A drone's ailerons are hollow and built from half shells round a carbon tube on the hinge line. Design the half that forms the right aileron's upper side. 600 a year, since each drone should use the same piece again on the left.

Measured from the hinge line, starting at the inner end:
- The shell covers 2.15 to 561 mm along the hinge. Ribs stand at both ends and in the middle. A 2 mm horn on the inner end, from 0 to 2 mm, turns the aileron.
- The trailing edge lies 52 mm behind the hinge at the inner end and 43 mm at the outer.
- The wing is about 17 mm thick at the inner end of the hinge and 14.5 mm at the outer. A web in the wing stands 8.9 mm ahead of the hinge line.
- The aileron turns 20° each way.
- Air pressure reaches 550 Pa, about 15 N over the whole surface.
- Temperature -15 to +40 °C, strong sun.

The carbon tube takes the bending. The shell has to hold its shape under 15 N and carry most of the twist to the horn: 15 N at 24 mm behind the hinge is 0.36 N m. That is about 0.5 MPa in the wall, and turns the outer end by less than 1.5°. Low weight matters most. I vacuum form it from ASA, which stands sunlight, with a 0.7 mm wall; the piece weighs about 26 g.

The section is a round nose about the hinge and a straight flank to the trailing edge. The nose radius falls from 8 to 6.7 mm. That keeps it just inside the wing's thickness and 0.9 mm clear of the web at the tighter end, at any angle, because the nose is centred on the hinge.

In the cold that clearance is not enough for a shell and tube alone. From 20 to -15 °C ASA shrinks by about 0.3% and the carbon tube hardly at all. As the tube lies at the shell's front edge, the two would bow forward by about 3 mm in the middle, where the web is only 1.5 mm away, and start to rub a few degrees above freezing. I therefore ask the aileron's designer for a carbon rod, 1.5 mm thick and 558 mm long, bonded along the inside of the trailing edge over the shell's whole length. That cuts the bow to about 0.7 mm, which leaves about 0.7 mm to the web at the tightest place, and adds under 2 g. The ribs end 12 mm ahead of the trailing edge, so the rod passes behind them.

The section is the same above and below the hinge plane. The right aileron's upper half, turned over, is therefore the left one's lower half, and one mould serves both.

The shell opens toward the parting plane, so it leaves the mould freely. It is trimmed 0.09 mm short of that plane for the bond line. The trailing edge is 1.3 mm high on this half, which leaves a cavity inside the wall. The rod is laid there in epoxy before the halves are closed, and wedges between their flanks about 2 mm ahead of the edge.

The part in build123d (millimetres):

```python
"""Aileron skin. The right aileron's upper and the left one's lower half."""

import math
from build123d import *

RIM = 0.09  # half the bond line between two half shells
ROOT_CHORD = 295
THICKNESS, CAMBER = 0.13, 0.025  # four-digit section, highest at 40%
SKIN = 1.1
PANEL = 1166
TIP_CHORD = 150
TIP_SWEEP = 60
AILERON_X, AILERON_CHORD, AILERON_R, AILERON_Z = (294, 854), (52, 43), (8, 6.7), (4, 3.2)
AILERON_WALL = 0.7
HORN_T = 2
SIDEWAYS = Plane.YZ.location
SUBTRACT = Mode.SUBTRACT


def block(x0, x1, y0, y1, z0, z1, mode=Mode.ADD):
    """A box between these faces, on the piece being built."""
    add(Solid.make_box(abs(x1 - x0), abs(y1 - y0), abs(z1 - z0), Plane((min(x0, x1), min(y0, y1), min(z0, z1)))), mode=mode)


def foil(nose, chord, thick, depth=0, camber=0, wall=SKIN):
    """Points (y, height) of one side of a four-digit section, so far under its surface. The camber is negative for the lower side."""
    core, points = chord - 2 * wall, []
    for k in range(21):
        u = 1 - math.cos(math.pi * k / 40)
        half = 5 * thick * (0.2969 * math.sqrt(u) - 0.126 * u - 0.3516 * u ** 2 + 0.2843 * u ** 3 - 0.1036 * u ** 4)
        mean = camber * core * (1 - ((u - 0.4) / (0.4 if u < 0.4 else 0.6)) ** 2)
        points.append(Vector(nose - wall - core * u, half + mean + 0.5 * u))
    normals = [Vector(1, 0), *(Vector((b - a).Y, -(b - a).X).normalized() for a, b in zip(points, points[2:])), Vector(-1, 1)]
    return [((p + n * (wall - depth)).X, (p + n * (wall - depth)).Y) for p, n in zip(points, normals)]


def wing_foil(x, side, depth=0):
    """The wing's upper (1) or lower (-1) side, so far out from an outer wing's root."""
    chord = ROOT_CHORD + (TIP_CHORD - ROOT_CHORD) * x / PANEL
    return foil(-TIP_SWEEP * x / PANEL, chord, THICKNESS * (chord - 2 * SKIN), depth, side * CAMBER)


def skirt(depth):
    return 3 + depth


def lofted(sections, ruled=False):
    return Solid.make_loft(sections, ruled)


def hinge_point(end):
    return Vector(AILERON_X[end], wing_foil(AILERON_X[end], 1)[-1][0] + AILERON_CHORD[end], AILERON_Z[end])


HINGE_LINE = hinge_point(1) - hinge_point(0)
AILERON_LENGTH = round(HINGE_LINE.length)


def wedge(r, chord, tail, foot):
    """One side of a control surface: a round nose about the hinge, and a straight flank to the trailing edge."""
    lean = math.atan2(r - tail, chord) + math.pi / 2
    arc = [(r * math.cos(t), r * math.sin(t)) for t in (0, lean / 2, lean)]
    rim = [arc[2], (-chord, tail), (-chord, foot), *([(r, foot), arc[0]] if foot else [arc[0]])]
    return Wire([Edge.make_three_point_arc(*arc), *(Edge.make_line(p, q) for p, q in zip(rim, rim[1:]))])


def aileron_size(x):
    return [a + (b - a) * x / AILERON_LENGTH for a, b in (AILERON_R, AILERON_CHORD)]


AILERON_SKIN_X = (HORN_T + 0.15, AILERON_LENGTH)


def aileron_shape(depth=0, past=0):
    ends = (AILERON_SKIN_X[0] - past - depth, AILERON_SKIN_X[1] + past + depth)
    return lofted([SIDEWAYS * Pos(0, 0, x) * wedge(aileron_size(x)[0] - depth, aileron_size(x)[1] - depth, 1.3 - depth, -skirt(depth)) for x in ends], True)


with BuildPart() as skin:
    add(aileron_shape())
    add(aileron_shape(AILERON_WALL), mode=SUBTRACT)  # a 1.5 mm carbon rod is bonded into the trailing edge of this room
    block(-10, 600, -100, 20, RIM, -20, SUBTRACT)

result = skin.part
```
